Design the ring that keeps dust and grit out of the guide of a pneumatic lift table, where a hard, polished sleeve of 89.96 mm diameter slides 30 mm at up to 200 mm/s. The ring sits in a groove in the fixed housing, 96 mm in diameter and 2.1 mm high. Above the groove is a 1 mm rim with a 93 mm bore, and the closed table stops 1.5 mm above that rim; an overloaded landing can bring it 1.2 mm lower for a moment. It sees a little lithium grease and 5 to 50 °C, and fitters must be able to replace it by hand. 1,500 a year.

Nitrile rubber stands the grease and bends enough to be sprung past the 93 mm rim. For this the housing must first be lifted off the sleeve, which leaves a gap of only 1.5 mm inside the rim, too narrow for the foot. The foot is 2 mm thick and 96.2 mm across when free, 0.2 mm larger than its groove, so it grips without glue.

From the foot a lip leans inward and up to a scraping edge of 89.5 mm. The groove presses the ring in by 0.1 mm all round, which closes the edge to about 89.3 mm. On the sleeve this gives about 0.33 mm of squeeze all round, enough to follow the sleeve's small side play. The lip's root is 92.6 mm across when free and about 92.4 mm in the groove, and passes the rim with 0.3 mm to spare on each side. At 3.2 mm high, the ring ends 0.1 mm above the rim, 1.4 mm clear of the closed table. An overloaded landing leaves only 0.2 mm of this, so the lip must not be made taller.

It is pressed in a mould that parts at the heel and on the lip's end face. No flash line then crosses the band that scrapes.

The model, in CadQuery:

```python
"""Wiper."""

import cadquery as cq

SMALL_EDGE = 0.3
SLEEVE_D = 90
WIPER_GROOVE_D = 96
WIPER_FOOT_BORE = 91.2
WIPER_FOOT_T = 2
WIPER_GRIP = 0.2  # its foot is so much larger than the groove
WIPER_H = 3.2
WIPER_ROOT_D = 92.6  # of the lip
LIP_SQUEEZE = 0.25
LIP_T = 0.8


def wiper_inside():
    """The outline of the wiper's bore, from its heel up to the scraping edge."""
    heel, edge = WIPER_FOOT_BORE / 2, SLEEVE_D / 2 - LIP_SQUEEZE
    return [(heel, 0), (heel, WIPER_FOOT_T / 2), (edge, WIPER_H - SMALL_EDGE), (edge, WIPER_H)]


outer_r, root_r = (WIPER_GROOVE_D + WIPER_GRIP) / 2, WIPER_ROOT_D / 2
wiper = (
    cq.Workplane("XZ")
    .polyline([
        (outer_r, 0), (outer_r, WIPER_FOOT_T), (root_r, WIPER_FOOT_T), (SLEEVE_D / 2 - LIP_SQUEEZE + LIP_T, WIPER_H),
        *reversed(wiper_inside()),
    ])
    .close()
    .revolve(360, (0, 0), (0, 1))
)

result = wiper
```
